Last wheel of a small three-stage gear train, used four times in a toy robot, so 400,000 a year. It is driven at 3.6:1 by a 10-tooth pinion of module 0.5 with a profile shift of +0.3, whose axis is 11.5 mm away, and it turns a 3 mm steel shaft that is knurled at this place. Measured from the shaft's collar, on which the gear rests, the pinion's teeth run from -0.2 to 3.4 mm and the case's floor lies at 3.8 mm. The wheel of the stage before reaches to 2.2 mm from this gear's axis, beside the collar, and ends 0.2 mm below the collar's face; that wheel and this shaft each have 0.15 mm of end play either way. Torque is 55 mN m at most, at about 200 rpm, with grease.

A ratio of 3.6 on ten teeth means 36 teeth, with a shift of -0.3 so that the centres stay at 11.5 mm. At 55 mN m the tooth force is 55 / 9 = 6.1 N. On a 2.5 mm face, with a form factor of 0.3, that is about 16 MPa, which acetal bears easily, and acetal runs well on its own kind with grease.

The toothed rim starts 0.6 mm above the collar, so it clears the wheel before it by 0.8 mm and still lies wholly within the pinion's teeth. A 6.2 mm hub that ran down to the collar would not stay clear: it would reach 3.1 - 2.2 = 0.9 mm over that wheel with a gap of 0.2 mm, and end play can bring the two 0.3 mm closer, so that they would rub. The lowest 0.3 mm of the hub is therefore stepped down to 4 mm in diameter, which passes beside the wheel. Above this foot the gap is 0.2 + 0.3 = 0.5 mm, and end play leaves at least 0.2 mm of it. With its foot the hub is 3.65 mm long, which leaves 0.15 mm of end play under the case's floor. Its bore is 2.98 mm and is pressed on the knurl, which has to pass on 55 / 1.5 = 37 N. The web is thinned by 0.6 mm on both sides, to 1.3 mm, which saves plastic and cooling time.

The part in CadQuery (millimetres):

```python
"""Output gear."""

import math
import cadquery as cq

MODULE = 0.5
WHEEL_TEETH = 36
SHIFT = 0.3
BACKLASH = 0.1
CASE_THICK = 13
CASE_WALL = 1.3
SHAFT = 3
GRIP = 0.02
FACE = 2.5
GEAR_LEVELS = (1.9, 5.2, 7.9)
END_PLAY = 0.15


def polar(radius, angle):
    return radius * math.cos(math.radians(angle)), radius * math.sin(math.radians(angle))


def turned(points):
    """An outline (radius, height) revolved about Z."""
    return cq.Workplane("XZ").polyline(points).close().revolve(360, (0, 0, 0), (0, 1, 0))


def gear(teeth, low, high, shift, first=0.0, module=MODULE):
    """Involute teeth about Z with one tooth at the angle first."""
    pitch, pressure = module * teeth / 2, math.radians(20)
    base, tip, root = pitch * math.cos(pressure), pitch + module * (1 + shift), pitch - module * (1.25 - shift)
    involute = lambda r: math.tan(a := math.acos(min(base / r, 1))) - a
    thick = module * (math.pi / 2 + 2 * shift * math.tan(pressure)) - BACKLASH / 2
    half = lambda r: math.degrees(thick / (2 * pitch) + involute(pitch) - involute(r))
    foot = max(base, root)
    flank = [root, (foot + tip) / 2 - 0.1, tip]

    outline = cq.Workplane("XY", origin=(0, 0, low))
    for k in range(teeth):
        angle = first + 360 * k / teeth
        rise = [polar(r, angle - half(r)) for r in flank]
        fall = [polar(r, angle + half(r)) for r in flank[::-1]]
        outline = outline.moveTo(*rise[0]) if k == 0 else outline.lineTo(*rise[0])
        outline = (
            outline.spline(rise[1:], parameters=[0, 1, 2], includeCurrent=True)
            .lineTo(*fall[0])
            .spline(fall[1:], parameters=[0, 1, 2], includeCurrent=True)
        )
    return outline.close().extrude(high - low)


def bore(d, low, high):
    """A hole along Z with a lead-in at both ends."""
    r = d / 2
    return turned([(0, low), (r + 0.2, low), (r, low + 0.2), (r, high - 0.2), (r + 0.2, high), (0, high)])


def gear_wheel(low):
    """36 teeth on a rim, with a thinner web."""
    wheel = gear(WHEEL_TEETH, low, low + FACE, -SHIFT, 180 / WHEEL_TEETH)
    for z, way in ((low, 1), (low + FACE, -1)):
        wheel = wheel.cut(turned([(3.4, z), (3.6, z + way * 0.6), (6.8, z + way * 0.6), (7, z)]))
    return wheel


high = CASE_THICK - CASE_WALL - END_PLAY - GEAR_LEVELS[2]
hub = cq.Workplane("XY", origin=(0, 0, 0.3)).circle(6.2 / 2).extrude(high - 0.3)
foot = cq.Workplane("XY").circle(4 / 2).extrude(1)  # the hub's foot, which passes beside the wheel of the stage before

result = gear_wheel(0.6).union(hub).union(foot).cut(bore(SHAFT - GRIP, 0, high))
```
